Three contacts sit loose in the housing of a C19 outlet until this part shuts them in from behind. The housing is glass-filled PA6, with a flat rear face of 26 x 34 mm that is the datum, centred on the outlet. Its chamber mouths have 0.6 mm corners and span x -7 to -1 with y 2.85 to 12.95, the same x with y -12.95 to -2.85, and x 1 to 7 with y -4.05 to 6.45. The contacts' straps must rest 2 mm inside the face. Their tabs, 6.3 mm along y and 0.8 mm thick, leave at (-2.4, 6.5), (-5.6, -6.5) and (5.6, 0), and need 9 mm free from 1.5 mm behind the face. Closed pockets lie at (4.5, 10), (4.5, -9) and (-4.5, 0). Each contact pushes back with up to 20 N, at 230 V; the yearly need is 24,000.

A plate of 24 x 32 x 1.5 mm covers all three mouths and leaves the tabs their 9 mm. It is moulded in the same PA6-GF30 V0 as the housing, since the two must weld together.

Three spigots, 2 mm high, enter the chambers and carry the straps. They also lengthen the surface path between the poles. Their upper half has 0.1 mm of play a side and guides the part in before any plastic melts. The lower half is up to 0.2 mm oversize a side, and this is what melts in the ultrasonic weld. Each spigot is notched where its tab passes, so the joint runs round about two thirds of each chamber. That spreads 20 N a contact over some 22 mm of seam.

The tab slots are 0.3 mm larger than the tabs. Each begins in a 0.5 mm funnel, because three loose tabs must find their slots at once. A 1.2 mm vent behind each pocket lets its air out. A plain two-plate mould makes the part.

The model, in FreeCAD:

```python
"""Outlet back. Its spigots carry the straps, and lengthen the creepage between the poles.

The rear face of the shell, which is the outlet's housing, lies at z = -25, and +z points into the shell.
"""

import math

import FreeCAD as App
import Part
from FreeCAD import Vector

POLE_PITCH, EARTH_OFFSET = 13, 8
SLOT_L = 6.4
EARTH_SLOT_L = 7.2
POLES = {  # x, y, turn of the contact, length of the slot
    "L": (-EARTH_OFFSET / 2, -POLE_PITCH / 2, 180, SLOT_L),
    "N": (-EARTH_OFFSET / 2, POLE_PITCH / 2, 0, SLOT_L),
    "PE": (EARTH_OFFSET / 2, 0, 0, EARTH_SLOT_L)}
DRAFT, ROOT_R = 0.5, 0.4  # least draft of the outer walls, and chamfer round the spigots' ends
SHELL_L = 25
CHAMBER_W, CHAMBER_R, CHAMBER_PLAY, SEAT_PLAY = 6, 0.6, 0.9, 0.3
POCKETS = ((4.5, 10, 7.5, 4.5), (4.5, -9, 7.5, 6.5), (-4.5, 0, 7.5, 3))  # x, y, width, height of the shell's closed pockets
VENT_D = 1.2
BACK_W, BACK_H, BACK_T, BACK_R, TAB_PLAY, TAB_FUNNEL = 24, 32, 1.5, 4, 0.3, 0.5
SPIGOT_H, SPIGOT_PLAY, WELD_H, WELD_MELT = 2, 0.1, 1, 0.2  # the back's spigots lead into the chambers, and their feet melt in
TAB_W = 6.3
TAB_T = 0.8
CONTACT_R = 1.2
STRAP_RISE = 1
LEAF_X = CONTACT_R + TAB_T / 2
STRAP_Y = TAB_W / 2 + STRAP_RISE


def pole_place(pole, z=0):
    x, y, turn, _ = POLES[pole]
    return App.Placement(Vector(x, y, z), App.Rotation(Vector(0, 0, 1), turn))


def rounded_block(width, height, radius, depth, taper):
    """Block with rounded corners that rises from z = 0 and narrows by the taper."""
    inset = depth * math.tan(math.radians(taper))
    x, y = width / 2 - radius, height / 2 - radius
    side = Part.makePolygon([
        Vector(-x, -height / 2, 0),
        Vector(-x, height / 2, 0),
        Vector(-x, height / 2 - inset, depth),
        Vector(-x, -height / 2 + inset, depth),
        Vector(-x, -height / 2, 0)])
    end = Part.makePolygon([
        Vector(-width / 2, y, 0),
        Vector(width / 2, y, 0),
        Vector(width / 2 - inset, y, depth),
        Vector(-width / 2 + inset, y, depth),
        Vector(-width / 2, y, 0)])
    core = Part.Face(side).extrude(Vector(2 * x, 0, 0))
    parts = [Part.Face(end).extrude(Vector(0, -2 * y, 0))]
    up = Vector(0, 0, 1)
    for cx, cy, angle in ((x, y, 0), (-x, y, 90), (-x, -y, 180), (x, -y, 270)):
        centre = Vector(cx, cy, 0)
        corner = Part.makeCone(radius, radius - inset, depth, centre, up, 90)
        parts.append(corner.rotated(centre, up, angle))
    return core.multiFuse(parts).removeSplitter()


def rectangle(width, height, x, z):
    """Wire of a rectangle centred on (x, 0, z)."""
    return Part.makePolygon([
        Vector(x - width / 2, -height / 2, z),
        Vector(x + width / 2, -height / 2, z),
        Vector(x + width / 2, height / 2, z),
        Vector(x - width / 2, height / 2, z),
        Vector(x - width / 2, -height / 2, z)])


def spigot(pole, grow, height, taper):
    """Fills the mouth of a contact's chamber, at the rear of the shell."""
    slot_l = POLES[pole][3]
    start, end = -(slot_l + CHAMBER_PLAY) / 2, STRAP_Y + CONTACT_R + TAB_T + SEAT_PLAY
    place = pole_place(pole, -SHELL_L) * App.Placement(Vector(0, (start + end) / 2, 0), App.Rotation())
    block = rounded_block(CHAMBER_W + 2 * grow, end - start + 2 * grow, CHAMBER_R + grow, height, taper)
    block.Placement = place
    return block


def tab_opening():
    """Slot for a tab, behind a funnel that notches its spigot."""
    slot_w, slot_h = TAB_T + TAB_PLAY, TAB_W + TAB_PLAY
    slot = Part.makeBox(
        slot_w, slot_h, BACK_T,
        Vector(LEAF_X - slot_w / 2, -slot_h / 2, -SHELL_L - BACK_T))
    funnel = Part.makeLoft([
        rectangle(slot_w, slot_h, LEAF_X, -SHELL_L - TAB_FUNNEL),
        rectangle(slot_w + 2 * TAB_FUNNEL, slot_h + 2 * TAB_FUNNEL, LEAF_X, -SHELL_L)], True, True)
    notch_h = TAB_W + 4 * TAB_FUNNEL
    notch_x = CONTACT_R - TAB_PLAY / 2 - TAB_FUNNEL
    notch_y = slot_h / 2 + TAB_FUNNEL - notch_h
    notch = Part.makeBox(CHAMBER_W / 2, notch_h, SPIGOT_H, Vector(notch_x, notch_y, -SHELL_L))
    return slot.fuse(funnel).fuse(notch).removeSplitter()


back = rounded_block(BACK_W, BACK_H, BACK_R, BACK_T, 4 * DRAFT)
back = back.rotated(Vector(0, 0, 0), Vector(1, 0, 0), 180).translated(Vector(0, 0, -SHELL_L))
for grow, height, taper in ((WELD_MELT, WELD_H, 10 * DRAFT), (-SPIGOT_PLAY, SPIGOT_H, DRAFT)):
    for pole in POLES:
        back = back.fuse(spigot(pole, grow, height, taper))
back = back.removeSplitter()
ends = [face for face in back.Faces if abs(face.CenterOfMass.z - (SPIGOT_H - SHELL_L)) < 1e-4]
back = back.makeChamfer(ROOT_R, [edge for face in ends for edge in face.Edges])

# Vents
for x, y, _, _ in POCKETS:
    back = back.cut(Part.makeCylinder(VENT_D / 2, BACK_T, Vector(x, y, -SHELL_L - BACK_T)))

opening = tab_opening()
for pole in POLES:
    placed = opening.copy()
    placed.Placement = pole_place(pole)
    back = back.cut(placed)

result = back.removeSplitter()
Part.show(result)
```
